- A panel gripper's jaws slide on long round shafts. This piece steadies the shafts at mid-length, and stops the jaws when they close fully.
- Datum: axis of the lead screw that runs between them.
- Lead screw: 20 across, turns, must not touch.
- Guide shafts: 25 across, 1,335 between their end supports, 55 above and 55 below the datum. The end supports alone set their line.
- Frame: two 45 mm aluminium rails, level with 112 above and 83 below. Their near faces are 40 to one side; each has a cross hole for M8 at mid-length. A 1 mm shim goes between.
- Loads: about 0.5 kN down, 0.6 kN along the shafts when a jaw runs into it.
- Jaws approach from both sides and lose whatever thickness the piece takes.
- 800 a year, indoors.

If this gripped the shafts, three supports would fight over one line. So it only catches them: the holes are 25.5, about a quarter of a millimetre clear all round. A shaft that sags or is pushed further finds support there.

The middle hole is also 25.5, which keeps 2.75 round the lead screw and lets one boring tool do all three.

It is a plate of 6061, milled and bored. I make it 20 thick, since every millimetre comes off the jaws' travel, and 20 still leaves 6 either side of an M8 thread in its edge. Two such threads, at 112 and −83, meet the rails.

The plate is 78 wide, so its edge stands 39 from the screw's axis and leaves 1 for the shim. At 240 high it covers both rails' full depth. The jaws strike its flat faces beside the shafts, so it needs no separate stop.

The model, in CadQuery:

```python
"""Shaft stay, with the origin on the lead screw's axis at mid-thickness.

The brief's up is y here; z runs along the shafts, and the rails lie toward -x.
"""

import cadquery as cq

CENTRE = [(0, 0)]
PITCH = {3: 0.5, 4: 0.7, 5: 0.8, 6: 1, 8: 1.25, 10: 1.5, 12: 1.75, 16: 2, 20: 2.5, 24: 3, 75: 2}

BAR = 45
ADAPTER_START = -35
SPINE_THICKNESS = 12
SPINE_Z = ADAPTER_START - SPINE_THICKNESS
POST_L, CORNER_TOP, CORNER_L = 165, -100, 240
CHORD_Z = SPINE_Z - POST_L - BAR / 2
RAILS_Z = (CORNER_TOP - BAR / 2, CORNER_TOP - CORNER_L + BAR / 2)
FRAME_WASHER = 4  # thickness, under the screw's head, across the T-slot in the rail's far side
STAY = (78, CORNER_L, 20)
SLIDE_SHIM = 1  # thickness, under this piece and the end supports, peeled until the shafts on the gripper's two sides are as far apart as the jaws' bolt holes
GUIDE_D = 25
GUIDES = [(0, 55), (0, -55)]
STAY_RISE = CORNER_TOP - CORNER_L / 2 - CHORD_Z
SCREW_SIZE = 8
SCREW_LENGTH = 65
SCREW_GRIP = BAR + SLIDE_SHIM + FRAME_WASHER
SEAT_D = GUIDE_D + 0.5
SEAT_LEAD = 0.5


def tapped_hole(d, depth):
    """A cutter along +x from the origin. A thread is plain, with its core hole and the drill's point below it."""
    r = d / 2
    core = r - PITCH[d] / 2
    deep = depth + 2 * PITCH[d]
    points = [(0, 0), (0, r), (depth, r), (depth, core), (deep, core), (deep + 0.6 * core, 0)]
    return cq.Workplane("XY").polyline(points).close().revolve(360, (0, 0, 0), (1, 0, 0))


stay = (
    cq.Workplane("XY")
    .box(*STAY)
    .edges("|Z")
    .fillet(4)
    .translate((0, STAY_RISE, 0))
    .faces(">Z")
    .workplane(origin=(0, 0, 0))
    .pushPoints(GUIDES + CENTRE)
    .cskHole(SEAT_D, SEAT_D + 2 * SEAT_LEAD, 90)
)

thread = tapped_hole(SCREW_SIZE, SCREW_LENGTH - SCREW_GRIP + 2 * PITCH[SCREW_SIZE])
for z in RAILS_Z:
    stay = stay.cut(thread.translate((-STAY[0] / 2, z - CHORD_Z, 0)))

result = stay
```
